A lifting frame, 400 mm wide, carries a cross slide on two rails. You have the member under the front rail. Measure from the middle of its upper rear edge.

The rail is 12 mm wide and 380 mm long, centred 6 mm ahead of that edge, with fifteen M3 screws at 25 mm pitch. Two frame bars, 20 mm square, meet the rear face at 184 mm each side, 10 mm down; each has an M5 thread in its end. A slotted beam of the same section lies along the front face, and its two M5 screws must reach those threads.

Two carriages, 99 mm apart, bring up to 450 N down, at any place along the rail. In normal work the load changes by about 31 N, and the sag from that should stay under 0.1 mm. Indoors; five a year.

The rail wants a true face and a thread every 25 mm. Slotted profile offers neither, so this member is solid: 6061 bar, 20 × 20 × 400 mm, milled on its faces. The section matches the frame bars and the beam, so all tops and ends line up.

Treat the 450 N as one load in the middle of the 368 mm between the frame bars. The moment is 450 × 0.368 / 4 = 41 N m. Beside a 3 mm thread 17 mm of width is left, and 41,400 / 1,133 mm³ gives 37 MPa. The 31 N of normal work bends it about 0.035 mm. The rail and the front beam help, and I count neither.

The fifteen M3 threads are blind, 7.5 mm deep. Near each end a 5.5 mm hole runs from front to rear for the long M5 screw, so one screw clamps beam, bar and frame bar together. It passes 9 mm beyond the last rail thread and clears it.

A plain bar would hold neither the rail nor the beam, so the program's hole table lists all seventeen holes. The M3 threads run down from the top, 6 mm ahead of the rear edge, every 25 mm from 175 mm on one side of the middle to 175 mm on the other, each in a 2.5 mm drilling 9 mm deep. The two 5.5 mm holes lie 184 mm each side of the middle and 10 mm down.

The part in build123d (millimetres):

```python
"""Rail bar, with the rail's threads and the holes for the long M5 screws."""

from collections import defaultdict, namedtuple
from build123d import *

CELL = 20
FRAME_HALF = 200
Metric = namedtuple("Metric", "pitch clear sink cap button key")
METRIC = {2.5: Metric(0.45, 2.9, 5, 4.5, 4.7, 2), 3: Metric(0.5, 3.4, 6, 5.5, 5.7, 2.5), 4: Metric(0.7, 4.5, 8, 7, 7.6, 3),
          5: Metric(0.8, 5.5, 10, 8.5, 9.5, 4), 6: Metric(1, 6.6, 11, 10, 10.5, 5)}
Drilling = namedtuple("Drilling", "kind at way d depth pilot")  # kind: clear or tap
HOLES = defaultdict(dict)
RAIL_X, RAIL_PITCH, RAIL_SCREWS, BEAM_SCREW_Y = 6, 25, 15, 184

for k in range(RAIL_SCREWS):  # blind M3 threads under the rail
    y = (k - (RAIL_SCREWS - 1) / 2) * RAIL_PITCH
    HOLES["Rail bar"]["rail", k] = Drilling("tap", (RAIL_X, y, 0), (0, 0, -1), 3, 7.5, 9)
for s in (-1, 1):  # ways for the long M5 screws, from front to rear
    HOLES["Rail bar"]["beam", s] = Drilling("clear", (CELL + 0.5, s * BEAM_SCREW_Y, -CELL / 2), (-1, 0, 0), METRIC[5].clear, CELL + 1, 0)


def drill(piece):
    """Cuts the piece's hole series into the part being built."""
    cutters = []
    for h in HOLES[piece].values():
        mouth = Plane(h.at, z_dir=h.way)
        cutters.append(Solid.make_cylinder(h.d / 2, h.depth, mouth))
        if h.pilot:
            cutters.append(Solid.make_cylinder((h.d - (METRIC[h.d].pitch if h.kind == "tap" else 0.1)) / 2, h.pilot, mouth))
    add(cutters, mode=Mode.SUBTRACT)


with BuildPart() as part:
    Box(CELL, 2 * FRAME_HALF, CELL, align=(Align.MIN, Align.CENTER, Align.MAX))
    drill("Rail bar")

result = part.part
```
